Between the frame and the folding joint, the drone's front right arm needs a fixed hollow length that also carries two antennas. Stations are in mm from the aircraft's centre.

- Inner end: butts on a flange at 250, over a 49.8 mm spigot that reaches to 288. An M4 screw enters from below at 270.
- Outer end: butts on the hinge at 372, over a 49.8 mm spigot that starts at 338. Two M4 screws enter at 365 on the side toward the nose, one level and one 36° below it.
- On top at 275, an M12 stud passes through into the flange.
- Underneath at 356, a 12 g rod antenna screws in by an M6 x 0.75 stud 4 mm long. A 23 mm window in the outer spigot clears the stud and lets its lead in.

Cables run inside. The rotor lifts with 250 N at 860. It works wet, among fertilisers. 1,000 a year.

Two equal spigots and a straight run between them call for plain tube. I saw 122 mm of 54 x 2 mm 6061 tube and drill it in a jig. Its 50 mm bore leaves 0.1 mm all round for adhesive on both spigots.

The bare stretch starts where the inner spigot ends, at 288. There the rotor gives 250 x 0.572 = 143 N m, and 143,000 / 4,096 = 35 MPa, well within 6061-T6. The largest hole, 12.5 mm for the M12 stud, lies over the spigot and not in that stretch.

The three M4 screws get 4.5 mm clearance holes, because their threads are in the spigots. Only the rod antenna is screwed into the tube itself: the fine 0.75 mm pitch gives more than two turns in a 2 mm wall, enough for 12 g. Anodising follows the drilling.

CAD program (FreeCAD, mm):

```python
"""Front right stub. x runs outward along the arm from the tube's inner end, which is station 250; y points to the side toward the nose, and z up."""

import FreeCAD as App
import Part
from FreeCAD import Vector

ROOT_R = 244
PIN_R = 392
HINGE_ROLL = 18  # front arms rise and rear arms sink as they fold, so that they pass each other
SX, SY = -1, -1
STUB_D = 54
STUB_WALL = 2
FLANGE_T = 6
STUB_START, STUB_END = ROOT_R + FLANGE_T, PIN_R - 20
FLANGE_SCREW_R, FORK_SCREW_R = 270, 365
MAST_R, ROD_R = 275, 356
MAST_STUD = 12
CLEAR = {3: 3.4, 4: 4.5, 5: 5.5}
X, Y, Z = Vector(1, 0, 0), Vector(0, 1, 0), Vector(0, 0, 1)


def hinge_turn(sx, sy):
    """Turns the knuckle from the arm's +y to the side that the arm folds to."""
    return 90 + 90 * sx * sy + sx * HINGE_ROLL


def bore(station, along, d, depth=4):
    """A hole from the outside of the tube through its near wall."""
    at = X * (station - STUB_START) - along * (STUB_D / 2)
    return Part.makeCylinder(d / 2, depth, at, along)


def stub_holes():
    turn = hinge_turn(SX, SY)
    inward = [App.Rotation(X, turn + roll).multVec(Y) for roll in (HINGE_ROLL, -HINGE_ROLL)]
    screws = [bore(r, along, CLEAR[4]) for r, along in [(FLANGE_SCREW_R, Z), *[(FORK_SCREW_R, along) for along in inward]]]
    # the rod's M6 thread is cut at the major diameter
    antennas = [bore(MAST_R, -Z, MAST_STUD + 0.5), bore(ROD_R, Z, 6)]
    return screws + antennas


length = STUB_END - STUB_START
tube = Part.makeCylinder(STUB_D / 2, length, Vector(0, 0, 0), X)
tube = tube.cut(Part.makeCylinder(STUB_D / 2 - STUB_WALL, length, Vector(0, 0, 0), X))
tube = tube.cut(stub_holes())

result = tube
Part.show(result)
```
